The rod links the piston of an air gripper to its two fingers. Distances run forward from its rear end.

It seats 3 mm deep in a 12 mm recess in the piston and is held by an M5 x 12 bolt, which reaches 8.5 mm into it. It slides 6.4 mm in a 12 mm anodised guide and a U-cup seal whose free lips measure 11.5 mm. The rod is fitted from the front, rear end first.

At 26.8 mm a hardened 4 x 12 mm cross pin carries two rollers, 6.97 mm in diameter and 3.4 mm wide, side by side. A finger arm 12 mm wide reaches each roller from either side, tilting up to 15°. All this works between two cheeks 14 mm apart, and the cross pin must stay square to them.

Loads at 7 bar: 344 N push, 265 N pull, 92 N sideways at the cross pin. 2,000 a year.

Shank and head are one piece of C45, turned from bar, then slotted, ground and hard chromed for the seal. The shank is 11.9 mm, which leaves about 0.05 mm of play in the guide once both parts are coated. The rear end tapers to 10.9 mm, smaller than the seal's free lips, so it enters without folding them.

The head grows to 15.5 mm to hold the cross pin outside the rollers. Its two flats, 13.8 mm apart, run between the cheeks and stop the rod from turning.

A clevis 7 mm wide takes both rollers. It is 12.5 mm deep, so that the arms clear its floor at full tilt, and its mouths flare to lead the arms in. The cross hole is 3.97 mm, a press fit for the pin. Where the clevis cuts into the shank, 33 mm² remains. There 344 N gives 10 MPa of direct stress, and 92 N at 8.3 mm adds about 23 MPa in bending.

CAD program (CadQuery, mm):

```python
"""Piston rod."""

import math
import cadquery as cq

M3, M5 = 3, 5
PITCH = {M3: 0.5, M5: 0.8}
RUN_OUT = 2  # pitches of core hole under a blind thread
EDGE = 0.3  # lead-in at mouths and edges
LEAD = 0.5  # lead-in where a seal or a press fit passes
SEAL_RAMP = 20  # degrees
RAMP_LENGTH = round(LEAD / math.tan(math.radians(SEAL_RAMP)), 1)
SLOT_H = 14
GUIDE_D = 12
ROD_D, ROD_L, ROD_THREAD = GUIDE_D - 0.1, 31, 10  # chrome and anodising leave 0.05 of play
HEAD_D, HEAD_Z, HEAD_FLATS = 15.5, 22.5, SLOT_H - 0.2  # its flats between the cheeks keep the drive pin upright
SHANK_L = HEAD_Z - (HEAD_D - ROD_D) / 2
CLEVIS_W, CLEVIS_DEPTH, CLEVIS_L = 7, 12.5, 12.4  # beyond this length it flares, to lead the forks in
MOUTH_X = (CLEVIS_L + CLEVIS_W) / 2
DRIVE_PIN_Z = 26.8
DRIVE_PIN_D = 4
DRIVE_HOLE_D = DRIVE_PIN_D - 0.03  # press fit


def tapped_hole(body, size, depth):
    """A blind thread with its countersink and core hole, at the origin of the current workplane."""
    return (
        body.pushPoints([(0, 0)])
        .cskHole(size, size + 2 * EDGE, 90, depth)
        .pushPoints([(0, 0)])
        .hole(size - PITCH[size], depth + RUN_OUT * PITCH[size])
    )


# The rear end is tapered to pass the rod seal
rod = (
    cq.Workplane("XZ")
    .polyline([
        (0, 0), (ROD_D / 2 - LEAD, 0), (ROD_D / 2, RAMP_LENGTH), (ROD_D / 2, SHANK_L), (HEAD_D / 2, HEAD_Z),
        (HEAD_D / 2, ROD_L - LEAD), (HEAD_D / 2 - LEAD, ROD_L), (0, ROD_L),
    ])
    .close()
    .revolve(360, (0, 0), (0, 1))
)
rod = tapped_hole(rod.copyWorkplane(cq.Workplane("YX")), M5, ROD_THREAD)

# The head's flats, and the clevis with its flared mouths
rod = (
    rod.copyWorkplane(cq.Workplane("XY", origin=(0, 0, ROD_L)))
    .rarray(1, HEAD_FLATS + HEAD_D, 1, 2)
    .rect(2 * HEAD_D, HEAD_D)
    .cutBlind(-CLEVIS_DEPTH)
    .polyline([
        (CLEVIS_L / 2, CLEVIS_W / 2), (MOUTH_X, CLEVIS_W), (MOUTH_X, -CLEVIS_W), (CLEVIS_L / 2, -CLEVIS_W / 2),
        (-CLEVIS_L / 2, -CLEVIS_W / 2), (-MOUTH_X, -CLEVIS_W), (-MOUTH_X, CLEVIS_W), (-CLEVIS_L / 2, CLEVIS_W / 2),
    ])
    .close()
    .cutBlind(-CLEVIS_DEPTH)
)

# Seat of the drive pin
rod = (
    rod.copyWorkplane(cq.Workplane("ZX", origin=(0, HEAD_FLATS / 2, DRIVE_PIN_Z)))
    .pushPoints([(0, 0)])
    .cskHole(DRIVE_HOLE_D, DRIVE_HOLE_D + 2 * LEAD, 90, HEAD_FLATS)
)

result = rod
```
